The pressure control of our pump needs a sliding valve member, 3,000 a year. Outlet pressure pushes it against an adjustable spring. Below the set pressure it connects the control port to the case; at the setting it shifts and connects that port to the outlet.

It slides in a 6 mm honed bore. Positions along the bore, from the middle of the control port, with plus toward the spring:
- Control port: 3 mm hole at 0.
- Outlet port: 4 mm hole at −10.5 mm.
- Case port: 4 mm hole at +10.5 mm.
- Plug: its flat end at −21 mm is the rest stop. From there to −17 mm the bore is widened to 9 mm.
- Spring seat: a 6.2 mm recess, its floor at +23 mm at rest.

Travel must end after 2 mm. Outlet pressure, 280 bar with peaks of 350, has to reach the plug end, but damped. The oil is mineral, up to 80 °C, and there are no seals in the bore.

Leakage and the switching point both depend on this part's fit and edges. I turn it from nitriding steel, harden it and grind it to about 5.992 mm, so that the edges stay sharp.

With no seals in the bore, each spool is ground to suit its own bore, with 0.006 to 0.010 mm of play. At 280 bar and 80 °C, with oil of about 9 mPa·s, 0.03 mm of play lets some 0.3 l/min across the middle land. At 0.008 mm the leak falls to about a fiftieth.

The middle land is 3 mm wide, the same as the control port, and rests 0.4 mm toward the plug. At rest that leaves the port 0.4 mm open to the case. After 0.4 mm of travel the port is shut, and beyond that it opens to the outlet.

Either side of the land the spool is necked to 4 mm. The ring around it has 15.7 mm² for oil, against 7.1 mm² in the port. At 350 bar the neck toward the spring carries 35 MPa × 28.3 mm² = 990 N, or 79 MPa.

A 1 mm cross hole takes outlet oil from the groove into a 2 mm bore that opens at the plug end. The small hole damps the movement.

The spool rests on the plug, and with a plain flat end the plug covers the mouth of that bore. Only 3.1 mm² is then sure of pressure, or 88 N at 280 bar, where the full 28.3 mm² gives 790 N; the rest waits for oil to seep in, and the valve can open late. So a slot runs right across the middle of the end face, 6 mm wide and 0.5 mm deep.

The slot also lets oil round the head, where it presses on the back, so any face that still touches the plug counts against the 28.3 mm². A 1 mm slot leaves 41 mm² touching, and the spool can stick. The 6 mm slot leaves two strips, 7.2 mm² together, so 28.3 − 7.2 = 21.1 mm² is sure of pressure, or 590 N. No point of the strips is more than 0.5 mm from the oil, so the rest follows almost at once. They carry the spring's 790 N at 110 MPa.

A head, 8 mm across and 2 mm thick, sits in the widened bore. It stops on the plug one way and on the step the other, which gives the 2 mm of travel.

CAD program (FreeCAD, mm):

```python
"""Spool."""

import FreeCAD as App
import Part
from FreeCAD import Vector

FIT = 0.008  # each spool is ground to suit its bore, with 0.006 to 0.010 of play
OIL_D = 2
JET_D = 1
PLUG_X = -29
SPOOL_D = 6
SPOOL_NECK = 4
SPOOL_NULL = 0.4
PORT_STEP = 10.5
METER_D = 3
SPOOL_TIP = 23
PLUG_L = 8
SLOT_W = 6
SLOT_H = 0.5
SPOOL_END = PLUG_X + PLUG_L


def spool_outline():
    r, neck, edge = (SPOOL_D - FIT) / 2, SPOOL_NECK / 2, METER_D / 2 - SPOOL_NULL
    grooves = [(-PORT_STEP - 3, edge - METER_D), (edge, PORT_STEP + 2)]
    necks = [p for a, b in grooves for p in ((r, a), (neck, a), (neck, b), (r, b))]
    return [(r + 1, SPOOL_END), (r + 1, SPOOL_END + 2), (r, SPOOL_END + 2), *necks, (r, SPOOL_TIP - 0.8), (r - 0.5, SPOOL_TIP)]


def turned(outline):
    """Revolves all that lies between the outline and the Z axis."""
    points = [(0, outline[0][1]), *outline, (0, outline[-1][1]), (0, outline[0][1])]
    section = Part.Face(Part.makePolygon([Vector(x, 0, z) for x, z in points]))
    return section.revolve(Vector(0, 0, 0), Vector(0, 0, 1), 360)


spool = turned(spool_outline())
# Outlet pressure reaches the end face through a damping hole
oil = Part.makeCylinder(OIL_D / 2, 2 - PORT_STEP - SPOOL_END, Vector(0, 0, SPOOL_END))
jet = Part.makeCylinder(JET_D / 2, SPOOL_D, Vector(0, 0, -PORT_STEP), Vector(0, 1, 0))
# A slot across the end face lets that oil in while the spool rests on its plug
slot = Part.makeBox(2 * SPOOL_D, SLOT_W, 2 * SLOT_H, Vector(-SPOOL_D, -SLOT_W / 2, SPOOL_END - SLOT_H))
spool = spool.cut(oil).cut(jet).cut(slot)

result = spool
Part.show(result)
```
